Two of these hold the foot of the air cylinder that balances a lifting arm. Build 120 a year.

Take the slewing axis and the top of the head's base plate as datum. The foot pin, 35 mm in diameter, lies across the head at x = -208 and z = 35. The cylinder's eye on it is 43 wide and rounded below to a radius of 31, and the pair stands 44 apart. The base plate reaches back to x = -245. In front, the rear face of a 140 mm square post stands at x = -70.

The cylinder pulls upwards with up to 19.4 kN, shared by the pair, and leans by up to 2° as it works. Its end cap, 196 square, begins 48 above the pin and overhangs everything below. The two pin holes must line up well enough for a ground pin to slide in.

Each lug takes 9.7 kN, straight up. In 12 mm plate the pin presses with 9,700 / (12 × 35) = 23 MPa, and the 12.5 mm of metal over the hole shears at about 32 MPa, so a 30 mm radius round the pin is ample in S355.

The pull has to end in welds. The lug therefore stands on the base plate from x = -238 to -80 and runs on to the post, where it is welded over a height of 45 mm. The eye passes only 35 - 31 = 4 mm over the base plate, so beneath it the weld on the inside of each lug is ground down to 3 mm high. Its lower front corner is cut off so that the weld between post and plate can pass. At the post it is 55 high and at the eye 65, both well under the rocking end cap.

The outline is laser-cut. The pin hole gets its final size last: both lugs are reamed in line after welding, because heat would pull two finished holes out of line.

CAD program (CadQuery, mm):

```python
"""Cylinder lug, drawn lying flat: x runs from the slewing axis, y is the height over the base plate, and z is the lug's thickness."""

import cadquery as cq

COLUMN_TOP = 1705
SPINDLE_FLANGE_T = 25
SPINDLE_FLANGE_Z = 245
SPINDLE_TOP = SPINDLE_FLANGE_Z + SPINDLE_FLANGE_T
HEAD_Z = COLUMN_TOP + SPINDLE_TOP
HEAD_PLATE_T = 20
HEAD_POST = 140
HEAD_POST_Z = HEAD_Z + HEAD_PLATE_T
PIN_D = 35
FOOT = (-208, 2030)
LUG_T, LUG_R = 12, 30

x, z, post = FOOT[0], FOOT[1] - HEAD_POST_Z, -HEAD_POST / 2
lug = (
    cq.Workplane("XY")
    .moveTo(x - LUG_R, z)
    .lineTo(x - LUG_R, 0)
    .lineTo(post - 10, 0)
    .lineTo(post, 10)
    .lineTo(post, 55)
    .lineTo(post - 25, 55)
    .threePointArc((x + 72, 24), (x + LUG_R, z))
    .threePointArc((x, z + LUG_R), (x - LUG_R, z))
    .close()
    .moveTo(x, z)
    .circle(PIN_D / 2)
    .extrude(LUG_T)
)

result = lug
```
